We need a 22-tooth S5M pulley for a 15 mm belt, to go on a servo motor's shaft. The shaft is 14 h6, plain, with no key or flat, and ends 30 in front of the motor's mounting face. The belt's centre runs at 26.5 from that face. Peak torque is 1.9 N m in both directions, and the belt pulls with up to 245 N.

Two pressed rims, 40 across with a 21.5 bore and 1 thick, keep the belt on; they come as separate pieces and must stay on for good. The pulley has to come off the shaft with hand tools. 60,000 a year.

Teeth that run straight through can be extruded, so the pulley is sawn from 6061 toothed bar and only its bore, ends and threads are cut.

The toothed part is 34.05 across and 17 long, 2 more than the belt. At each end a 21.4 seat takes a rim, and the metal beyond it is staked out to 22.4, which locks the rim without screws. The whole is 21.6 long, so it overhangs the shaft's tip by 7.3 and grips 14.3 of it.

Two M4 set screws hold it on the plain shaft. Together they must resist 1.9 / 0.007 = 271 N at the shaft's surface. They sit at the belt's centre, where the shaft is still full, 98 degrees apart: exactly six teeth, so each lies in the bottom of a groove. An 8 mm screw ends at radius 15.0, just under the groove's floor at 15.26, and the belt never touches it.

CAD program (FreeCAD, mm):

```python
"""Timing pulley. z = 0 is the belt's centre, 26.5 in front of the motor's mounting face; -z points to the motor, so the bore's lead-in meets the shaft first."""

import math
import FreeCAD as App
import Part
from FreeCAD import Vector

LEAD_IN = 0.4
SHAFT_D = 14
TEETH = 22
PULLEY_D = 34.05
BELT_FACE = 17
BELT_PITCH, BELT_TOOTH, FLANK_R, GROOVE_DEEP, TOOTH_TIP, TOOTH_ROOT_R = 5, 3.25, 3.3, 1.77, 0.5, 0.3  # JIS B 1857 groove
RIM_T = 1
RIM_SEAT_D = 21.4
STAKE_D, STAKE_H = 22.4, 1.3
SET_SCREW_ANGLES = (0, 6 * 360 / TEETH)
SET_SCREW_L = 8
SET_SCREW_SPOT = 4.5
ORIGIN, Z = Vector(0, 0, 0), Vector(0, 0, 1)


def arc(centre, start, end):
    """The shorter arc about centre from start to end."""
    middle = (start - centre) + (end - centre)
    middle.normalize()
    return Part.Arc(start, centre + middle * (start - centre).Length, end).toShape()


def pulley_outline():
    """Each flank is an arc about the opposite corner of the belt's tooth, on the pitch line."""
    pitch_r, root_r = TEETH * BELT_PITCH / (2 * math.pi), PULLEY_D / 2 - GROOVE_DEEP
    flank = Vector(pitch_r, -BELT_TOOTH / 2, 0)

    def fillet_centre(r, flank_distance):
        """The point at r from the pulley's axis and flank_distance from the flank's centre."""
        d = flank.Length
        a = math.atan2(flank.y, flank.x) + math.acos((r**2 + d**2 - flank_distance**2) / (2 * r * d))
        return Vector(r * math.cos(a), r * math.sin(a), 0)

    root = fillet_centre(root_r + TOOTH_ROOT_R, FLANK_R - TOOTH_ROOT_R)
    tip = fillet_centre(PULLEY_D / 2 - TOOTH_TIP, FLANK_R + TOOTH_TIP)

    # half a groove, from its root out to the tooth's land
    points = [
        root * (root_r / root.Length),
        flank + (root - flank) * (FLANK_R / (FLANK_R - TOOTH_ROOT_R)),
        flank + (tip - flank) * (FLANK_R / (FLANK_R + TOOTH_TIP)),
        tip * (PULLEY_D / 2 / tip.Length),
    ]
    centres = [root, flank, tip]

    # the whole groove and the land after it
    points = [Vector(p.x, -p.y, 0) for p in reversed(points)] + points
    centres = [Vector(c.x, -c.y, 0) for c in reversed(centres)] + [ORIGIN] + centres + [ORIGIN]
    points.append(App.Rotation(Z, 360 / TEETH).multVec(points[0]))
    groove = [arc(c, p, q) for c, p, q in zip(centres, points, points[1:])]

    edges = [e.rotated(ORIGIN, Z, i * 360 / TEETH) for i in range(TEETH) for e in groove]
    return Part.Face(Part.Wire(edges))


head_d = STAKE_D
head_h = STAKE_H

seat = BELT_FACE / 2 + RIM_T
end, bore = seat + head_h, SHAFT_D / 2

pulley = pulley_outline().extrude(Vector(0, 0, BELT_FACE)).translated(Vector(0, 0, -BELT_FACE / 2))
pulley = pulley.multiFuse([
    Part.makeCylinder(RIM_SEAT_D / 2, 2 * seat, Vector(0, 0, -seat)),
    Part.makeCylinder(head_d / 2, head_h, Vector(0, 0, -end)),
    Part.makeCylinder(head_d / 2, head_h, Vector(0, 0, seat)),
]).removeSplitter()

pulley = pulley.cut(Part.makeCylinder(bore, 2 * end, Vector(0, 0, -end)))
pulley = pulley.cut(Part.makeCone(bore + LEAD_IN, bore, LEAD_IN, Vector(0, 0, -end)))

for a in SET_SCREW_ANGLES:
    out = Vector(math.cos(math.radians(a)), math.sin(math.radians(a)), 0)
    pulley = pulley.cut(Part.makeCylinder(2, PULLEY_D / 2, ORIGIN, out))
    pulley = pulley.cut(Part.makeCylinder(SET_SCREW_SPOT / 2, PULLEY_D / 2, out * (bore + SET_SCREW_L), out))

result = pulley.removeSplitter()
Part.show(result)
```
